- Last link of a palletizing robot: joins the wrist's output to whatever gripper the customer fits.
- Robot side: a spigot Ø96 × 15 mm with a flat shoulder. Eight M4 threads point outward, 7.5 mm from the shoulder, at 22.5° and every 45° on. Two Ø5 pins at 0° and 135°, 4.5 mm from the shoulder, stand out 4 mm and fix the angle.
- A rubber band covers those screws: seat Ø105, 14 mm wide.
- Tool side: ISO 9409-1-80-6-M8, so six M8 on an 80 mm circle from 30°, a Ø50 centring recess and a Ø8 dowel hole at 0°.
- Keep it under 50 mm long, since length costs payload.
- Carries a 20 kg load and a 6 kg gripper; 204 Nm peak about the axis.
- Splashes; grippers are changed often. 300 a year.

Both faces are round and must be coaxial, so I turn the flange from 6061. It is 40 mm long.

The robot side is a socket of Ø96, 15.5 mm deep, so the spigot's shoulder seats before its end does. Eight countersunk holes take the M4 screws, under the band's Ø105 seat. Two slots of 5.04 mm fit the pins, so the flange goes on at one angle only. At 204 Nm, screws and pins together see 204 / 0.048 = 4.3 kN, about 430 N each if they share it evenly.

The tool plate is Ø100 and 16 mm thick. That gives each M8 two diameters of thread, which aluminium needs when screws come and go. The Ø50 recess is 7 mm deep, and its floor is closed, 9 mm thick. An opening there would let splashes in: with no gripper on, or one that is open in the middle, water would get through it and the wrist's hollow Ø17 shaft to the drive board. No cable or hose needs one. The M8 and dowel holes do run through, so plug them while no gripper is on.

CAD program (CadQuery, mm):

```python
"""Tool flange. Its z points toward the gripper: the spigot's shoulder lies at z = 1, the tool face at z = 41."""

import cadquery as cq

GAP = 1                                 # between a housing's nose and the link that it turns
CLEAR = {3: 3.4, 4: 4.5, 5: 5.5, 6: 6.6, 8: 9, 10: 11, 12: 13.5}
FLAT_HEAD = {3: 6.72, 4: 8.96, 5: 11.2, 6: 13.44, 8: 17.92}       # ISO 10642
SUNK = 0.4                              # countersunk heads lie this far under the face
LEAD_IN = 0.5

COUNT = 8                               # radial screws of a link
LINK_SCREW = 4
SPIGOT_D = 96
SPIGOT = 15
STUB_D = 108
KEY_WAY = (5.04, 8)
BAND_T = 1.5

TOOL_FACE, TOOL_D, TOOL_PCD, TOOL_PILOT = 41, 100, 80, 50       # ISO 9409-1-80-6-M8
TOOL_FLOOR = TOOL_FACE - 16


def tool_flange_profile():
    """The recess has a closed floor, which keeps splashes out of the wrist's hollow shaft."""
    top = GAP + SPIGOT
    bore, neck, stub = SPIGOT_D / 2, STUB_D / 2 - BAND_T, STUB_D / 2
    tool, pilot = TOOL_D / 2, TOOL_PILOT / 2
    return [
        # From the bore's floor over the mouth to the end of the band's rebate
        (bore, top + 0.5), (bore, GAP + LEAD_IN), (bore + LEAD_IN, GAP), (neck, GAP), (neck, top - 1),
        (stub, top - 1), (stub, TOOL_FLOOR - 3), (tool, TOOL_FLOOR + 1),
        (tool, TOOL_FACE - 1), (tool - 1, TOOL_FACE),
        (pilot + LEAD_IN, TOOL_FACE), (pilot, TOOL_FACE - LEAD_IN), (pilot, TOOL_FACE - 7),
        (0, TOOL_FACE - 7), (0, TOOL_FLOOR), (bore - 2, TOOL_FLOOR), (bore - 2, top + 0.5),
    ]


def link_hole():
    """Countersunk hole of a radial screw, on the x axis."""
    head, clear = FLAT_HEAD[LINK_SCREW] / 2 + SUNK, CLEAR[LINK_SCREW] / 2
    depth = (STUB_D - SPIGOT_D) / 2
    return (
        cq.Workplane("XZ", origin=(STUB_D / 2 - BAND_T, 0, GAP + SPIGOT / 2))
        .polyline([(0.3, 0), (0.3, head), (0, head), (clear - head, clear), (-depth, clear), (-depth, 0)])
        .close()
        .revolve(360, (0, 0), (1, 0))
    )


def key_way():
    return cq.Workplane(origin=(SPIGOT_D / 2 - 1, 0, GAP)).box(
        (STUB_D - SPIGOT_D) / 2 + 1, *KEY_WAY, centered=(False, True, False)
    )


def make_tool_flange():
    flange = cq.Workplane("XZ").polyline(tool_flange_profile()).close().revolve(360, (0, 0), (0, 1))

    for k in range(COUNT):
        flange = flange.cut(link_hole().rotate((0, 0, 0), (0, 0, 1), 360 * (k + 0.5) / COUNT))
    for angle in (0, 180 - 360 / COUNT):
        flange = flange.cut(key_way().rotate((0, 0, 0), (0, 0, 1), angle))

    # Tool screws and dowel
    return (
        flange.faces(">Z").workplane(origin=(0, 0, TOOL_FACE))
        .polarArray(TOOL_PCD / 2, 30, 360, 6)
        .hole(8)
        .pushPoints([(TOOL_PCD / 2, 0)])
        .hole(8)
    )


result = make_tool_flange()
```
